Behind each track idler of a small drill rig, a recoil spring pushes on a fork that carries the idler. This part closes the fork's rear end. Its two legs, 15 mm thick and 70 mm high, butt against it with their outer faces 139 mm apart, centred on the axle's height. The spring is 80 mm outside and 48 mm inside, its axis lies 8 mm above the axle, and it presses with 17 kN at rest and 22 kN at full recoil. An M16 tie rod runs through the spring's axis and must slide during recoil. Its nut, 24 mm across flats, bears on this part's front, between the legs, and holds the spring at rest. The fork moves in a channel 140 mm wide, with guide rails above and below its outer 10 mm on each side. Mud gets in. Yearly need: 120.

The load is bending between the legs. At full recoil each leg takes 11 kN. With the legs' middles 62 mm from the centre and the spring's force acting about 20 mm out, the moment is 11 kN x 42 mm = 460 N m.

A 15 mm S355 plate, laser-cut, has 67.5 mm of height left beside the hole, so the stress is about 180 MPa, half the yield. The plate is 139 mm wide and 70 mm high at its ends, flush with the legs and with 0.5 mm play each side in the channel.

Because the spring sits 8 mm high, its top edge would overhang a plain rectangle by 13 mm. The middle therefore rises to a crown 50 mm above the axle, which backs the whole spring ring and stays inside the rails. The 17.5 mm hole lets the M16 rod slide freely, and still leaves the nut a seat all round.

The part in CadQuery (millimetres):

```python
"""Yoke back, drawn lying flat: y is the height above the idler's axle, and z runs from the spring's side to the legs."""

import cadquery as cq

CLEAR = {3: 3.4, 4: 4.5, 6: 6.6, 8: 9, 10: 11, 12: 13.5, 16: 17.5}  # clearance holes for metric screws, by thread size
TRACK_BEAM_HALF = 70
YOKE_H = 70
YOKE_T = 15
YOKE_BACK_T = 15
RECOIL_D = 80
RECOIL_RISE = 8

YOKE_HALF = TRACK_BEAM_HALF - 0.5 - YOKE_T

half, top = YOKE_HALF + YOKE_T, RECOIL_RISE + RECOIL_D / 2
right = [(half, -YOKE_H / 2), (half, YOKE_H / 2), (40, YOKE_H / 2), (22, top + 2)]
left = [(-x, y) for x, y in reversed(right)]

result = (
    cq.Workplane("XY")
    .polyline(right + left)
    .close()
    .extrude(YOKE_BACK_T)
    .edges("|Z and (>X or <X)")
    .fillet(2)
    .edges("|Z")
    .filter(lambda e: abs(abs(e.Center().x) - 40) < 0.01)
    .fillet(6)
    .edges("|Z and >Y")
    .fillet(12)
    .faces(">Z")
    .workplane(origin=(0, RECOIL_RISE, YOKE_BACK_T))
    .hole(CLEAR[16])
)
```
